We need the load-bearing core of a robot's upper arm. It joins a shoulder ball to an elbow ball, both of stainless steel and 52 mm in diameter, with centres 280 mm apart. Each ball gets a socket bored to suit your part, with its floor 8 mm from the ball's centre. From there a 20 mm passage leads on.

Five air tubes run through the arm as a bundle 11 mm across, and they are drawn in after the arm is finished. A decorative sleeve surrounds the middle of the core and leaves a short length bare beside each ball.

When someone leans on the wrist, the shoulder end sees 60 N m of bending, the arm's own weight included. The arm doesn't bend at either ball. Indoor use, six a year.

A plain tube carries the bending and houses the air tubes at once. Stainless 304 can be welded to the balls without a change of metal. The length follows from the sockets: 280 − 2 × 8 = 264 mm, sawn square so that both ends seat on the socket floors.

Stock tube of 25.4 × 1.5 mm has a bore of 22.4 mm. That is wider than the balls' 20 mm passage, so the tube is never the narrow place for the bundle. In a 52 mm ball its socket still leaves a thick wall.

The section modulus is 636 mm³. At the shoulder, where the tube is bare, 60 N m gives 60,000 / 636 = 94 MPa, less than half the yield of annealed 304. There are no holes to raise it. The edge of the weld at the ball does raise it locally, but 304 is ductile and bears that under an occasional lean.

CAD program (build123d, mm):

```python
"""Upper arm tube."""

from build123d import *

UP = (Align.CENTER, Align.CENTER, Align.MIN)


def facing(at, way, x=None):
    """A place whose z points that way."""
    return Location(Plane(at, z_dir=way) if x is None else Plane(at, x, way))


UPPER_ARM = 280
SOCKET_FLOOR = 8
ARM_CORE = 25.4
CORE_WALL = 1.5


def drill_size(hole):
    return round(hole["d"] - hole["pitch"] + 0.001, 1) if "pitch" in hole else hole["d"]


def drill_depth(hole):
    return hole["depth"] + (3 * hole["pitch"] if "pitch" in hole and not hole["through"] else 0)


def drill(holes):
    """Cuts the holes into the part that is being built."""
    for hole in holes:
        r, depth = drill_size(hole) / 2, drill_depth(hole)
        with Locations(facing(hole["at"], hole["way"])):
            Cylinder(hole["d"] / 2, hole["depth"], align=UP, mode=Mode.SUBTRACT)
            if not hole["through"] and not hole.get("flat"):
                Cylinder(r, depth, align=UP, mode=Mode.SUBTRACT)
                with Locations((0, 0, depth)):
                    Cone(r, 0, 0.6 * r, align=UP, mode=Mode.SUBTRACT)
            if hole.get("sink"):
                Cone(hole["sink"] / 2, 0, hole["sink"] / 2, align=UP, mode=Mode.SUBTRACT)


UPPER_CORE_L = UPPER_ARM - 2 * SOCKET_FLOOR
d = ARM_CORE
wall = CORE_WALL
length = UPPER_CORE_L
holes = ()

with BuildPart() as tube:
    with BuildSketch():
        Circle(d / 2)
        Circle(d / 2 - wall, mode=Mode.SUBTRACT)
    extrude(amount=length)
    drill(holes)

result = tube.part
```
